An air hose leaves a robot's forearm through a hole in its flat top. A cable comes forward from a junction box behind the hole, 52 mm above the arm, and both cross over the wrist motor in a 22 mm conduit. This part holds the start of that conduit. Measured back from the wrist axis, the hole is at 225 mm and 32 mm wide, two M5 threads lie at 147 mm, 28 mm to each side, and the motor's rear face is at 40 mm; the motor stands 138 mm above the arm. The conduit's fitting has an M25 × 1.5 thread, stands 30 mm high, and needs a bend of 70 mm radius above it. Allow 50 N of pull in any direction. The arm is in a dusty hall, and 150 are made a year.

If the fitting sat on the arm, the conduit's arch would peak 30 + 70 = 100 mm up and run into the 138 mm motor. So the mast lifts it by 104 mm, and the arch passes well over.

A Z-shaped bracket does this in one bent sheet. The foot points toward the wrist and the top plate points back, so nothing hangs over the two screws and a straight key reaches them. The fitting's hole ends up 7 mm from the centre line of the hole in the arm, and the hose rises almost straight into it.

The sheet is S235, 4 mm thick and 90 mm wide. A 50 N pull at the fitting's top bends it by 50 × 134 = 6.7 N m, or 28 MPa. The 4 mm also holds two to three turns of the M25 thread, so no lock nut is needed.

The part in build123d (millimetres):

```python
"""Conduit mast.

It stands on the arm at z = 0, and x points back from the wrist. The end of the foot, x = 0, is 135 mm from the wrist axis.
"""

from build123d import *

Y = Vector(0, 1, 0)
Z = Vector(0, 0, 1)
HANGING = (Align.CENTER, Align.CENTER, Align.MAX)
CLEAR = {3: 3.4, 4: 4.5, 5: 5.5, 6: 6.6, 8: 9, 10: 11, 12: 13.5, 16: 18}  # ISO 273 clearance holes


def at(x, y, z, up=Z, along=None):
    """A place whose z axis points along up and whose x axis points along along."""
    return Location(Plane((x, y, z), x_dir=along, z_dir=up))


def level(spots, z, up=Z):
    return [at(x, y, z, up) for x, y in spots]


BRACKET_T = 4
MAST = [(0, 0), (39, 0), (39, 100), (112, 100)]
MAST_W = 90
MAST_SCREWS = [(12, -28), (12, 28)]
MAST_FITTING = 83


def drill(d, depth, places):
    """Holes that run down the z axis of each place."""
    with Locations(*places):
        Cylinder(d / 2, depth, align=HANGING, mode=Mode.SUBTRACT)


def bent(points, t, r):
    """Section of a bent sheet in the XZ plane: points follow its underside, r is the inside radius."""
    line = [Vector(x, 0, z) for x, z in points]
    normals = [(b - a).normalized().cross(Y) for a, b in zip(line, line[1:])]
    pairs = list(zip([normals[0], *normals], [*normals, normals[-1]]))
    upper = [p + (a + b) * (t / (1 + a.dot(b))) for p, (a, b) in zip(line, pairs)]
    face = Face(Wire.make_polygon([*line, *upper[::-1]]))
    for under, over, (a, b) in list(zip(line, upper, pairs))[1:-1]:
        for corner, radius in zip((under, over), (r + t, r) if a.cross(b).Y < 0 else (r, r + t)):
            face = face.fillet_2d(radius, [face.vertices().sort_by_distance(corner)[0]])
    return face


with BuildPart() as mast:
    extrude(bent(MAST, BRACKET_T, BRACKET_T), amount=MAST_W / 2, both=True)
    drill(CLEAR[5], BRACKET_T, level(MAST_SCREWS, BRACKET_T))
    drill(25, BRACKET_T, [at(MAST_FITTING, 0, MAST[-1][1] + BRACKET_T)])  # M25 x 1.5

result = mast.part
```
